On the inner side of each knee, a leg brace has a free hinge that keeps its two bars in line; the knee's torque is held on the other side. Design the pivot.

Measure along the hinge axis from the upper bar's inner face, the one toward the other leg. The upper bar is stainless, 4 mm thick, with a reamed 10.00 hole. A 0.5 mm plastic washer with a 10.3 bore follows. The lower bar starts at 4.5; it is 5 mm thick and tapped M5 on the axis.

The upper bar must turn freely, by 60° at each step and 105° in sitting, and must not slip off. At most 6 mm may stand out toward the other leg, screw head included. With the wearer's weight on the ball of the foot, the hinge sees about 130 N across its axis. No one will oil it often. Two hinges a unit, 100 pieces a year.

A screw thread makes a poor bearing, so the M5 screw only clamps a flanged sleeve, and the bar turns on that. The sleeve is turned from phosphor bronze, which runs on stainless with little grease.

The journal is 9.95, for 0.05 of play in the reamed hole. It passes through bar and washer and lands on the lower bar at 4.5. The screw can therefore be pulled tight without pinching the hinge. It goes in with medium thread lock, because the bar drags the sleeve to and fro at each step and could work a dry screw loose. The flange's inner face lies 0.35 before the upper bar, and that is the end play.

The flange is 16 across and 1.15 thick, wide enough to keep the bar on. With a button head it stands out 4.3 mm of the 6 allowed. The bore is 5.1 for the screw, with a 0.4 chamfer at each end. The fillet under an M5 button head can be 5.7 across, so on a sharp mouth the head would ride on the edge and not seat flat; the chamfer opens the mouth to 5.9. At the other end it clears any burr round the lower bar's thread, and leaves a ring 1.7 wide to land on the bar.

Pressure is small: 130 / (9.95 × 4) = 3.3 MPa. The outer edges have 0.3 chamfers, so the sleeve enters easily.

CAD program (CadQuery, mm):

```python
"""Hinge bush. The screw draws it tight on the lower bar; the upper bar turns on it with 0.35 of end play."""

import cadquery as cq

LEAD_IN = 0.4
HINGE_T = 4
HINGE_GAP = 0.5
HINGE_BORE = 10

HINGE_BUSH = (
    cq.Workplane("XY", origin=(0, 0, -1.5))
    .circle(16 / 2)
    .extrude(1.5 - 0.35)
    .edges("%CIRCLE")
    .chamfer(0.3)
    .faces(">Z")
    .workplane(origin=(0, 0, 0))
    .circle((HINGE_BORE - 0.05) / 2)
    .extrude(HINGE_T + HINGE_GAP + 0.35)
    .faces(">Z")
    .edges()
    .chamfer(0.3)
    .faces(">Z")
    .workplane(origin=(0, 0, 0))
    .hole(5.1)
    .faces("<Z or >Z")
    .edges(cq.selectors.RadiusNthSelector(0))
    .chamfer(LEAD_IN)  # the bore's chamfer clears the fillet under the screw's head
)

result = HINGE_BUSH
```
